Design the hand knob of a thumbscrew that locks the tilt of a camera case. Measure everything along the bolt's axis from the face that presses on the mount.

The bolt is M5 stainless and must project 20 mm past that face. Its shank is 50 mm long, with a straight knurl 5.14 mm across on the 3 mm next to the head. The head is a hexagon, 9 mm across flats and 3.5 high. Knob and bolt must turn as one and stay together when unscrewed.

The case's underside passes 8 mm from the axis and ends 27 mm out from the face; fingers can only grip beyond it. They must produce 110 N of clamping, wet and cold, plus a little to bend the mount. Volume is 100,000 a year.

With 20 mm of bolt projecting from a 50 mm shank, the head sits 30 mm out. That gives a long sleeve, 10.5 mm across, which slips under the case and flares into four lobes beyond it. The lobes are 20 mm across: 110 N on an M5 thread takes about 0.2 x 5 x 110 = 110 N·mm, or 11 N at their tips. On the sleeve's end face the clamping makes under 2 MPa.

I mould it in black polycarbonate along its axis. A hexagon socket, 9.4 across flats, takes the torque from the head, so the press fit only has to hold the bolt in. That fit is 3 mm long, in a bore held to 5.005 to 5.08, where only the knurl's crests bite; the rest of the bore is clear of the shank. Four 2.5 mm holes core the lobes, which would otherwise be thick.

The part in CadQuery (millimetres):

```python
"""Knob."""

from math import cos, radians, sin, tan
import cadquery as cq

taper = 1
fine_taper = 0.6
knurl_l = 3
knob_d, knob_waist, scallop_r, knob_round, socket_af, lobe_angle, hex_angle = 20, 14.6, 14, 0.6, 9.4, 57, 27
sleeve_d, sleeve_bore, sleeve_l, socket_l, lobe_l, flare_l, lobe_core_d = 10.5, 5.8, 30, 8.4, 3, 18, 2.5
shank_seat_d = 5.05


def lean(length, angle=taper):
    return length * tan(radians(angle))


def down_from(z):
    return cq.Workplane(cq.Plane((0, 0, z), (1, 0, 0), (0, 0, -1)))


top, seat_r, seat_z = sleeve_l + socket_l, shank_seat_d / 2, sleeve_l - knurl_l
waist = (sleeve_d / 2 + lean(top - flare_l, fine_taper), top - flare_l)

lobes = (
    cq.Sketch()
    .circle(knob_d / 2)
    .parray(knob_waist / 2 + scallop_r, 45, 360, 4)
    .circle(scallop_r, mode="s")
    .reset()
    .clean()
    .vertices()
    .fillet(1)
    .reset()
)
knob = (
    down_from(top)
    .placeSketch(lobes)
    .extrude(top, taper=taper)
    .faces(">Z")
    .edges()
    .fillet(knob_round)
)

# the lobes run out into the sleeve, round a tapered bore that grips the shank under the head
flare = (
    cq.Workplane("XZ")
    .moveTo(*waist)
    .spline(
        [(knob_d / 2, top - lobe_l)],
        tangents=[(lean(1, fine_taper), 1), (0.4, 1)],
        includeCurrent=True,
    )
    .lineTo(knob_d / 2 + 1, top)
    .lineTo(seat_r, top)
    .lineTo(seat_r, seat_z)
    .lineTo(sleeve_bore / 2 - lean(seat_z, fine_taper), seat_z)
    .lineTo(sleeve_bore / 2, 0)
    .lineTo(sleeve_d / 2, 0)
    .close()
    .revolve(360, (0, 0, 0), (0, 1, 0))
)
knob = knob.intersect(flare)

lobe_cores = (
    cq.Workplane("XY", origin=(0, 0, waist[1]))
    .polarArray(knob_waist / 2, 0, 360, 4)
    .circle(lobe_core_d / 2)
    .extrude(flare_l - 2, taper=taper)
)
knob = knob.cut(lobe_cores)

# the socket that turns the bolt's head
socket_r = socket_af / 2 / cos(radians(30))
corner_angles = [radians(lobe_angle - hex_angle + 60 * i) for i in range(6)]
socket = (
    down_from(top)
    .polyline([(socket_r * cos(a), socket_r * sin(a)) for a in corner_angles])
    .close()
    .extrude(socket_l, taper=fine_taper)
)
knob = knob.cut(socket)

result = knob
```
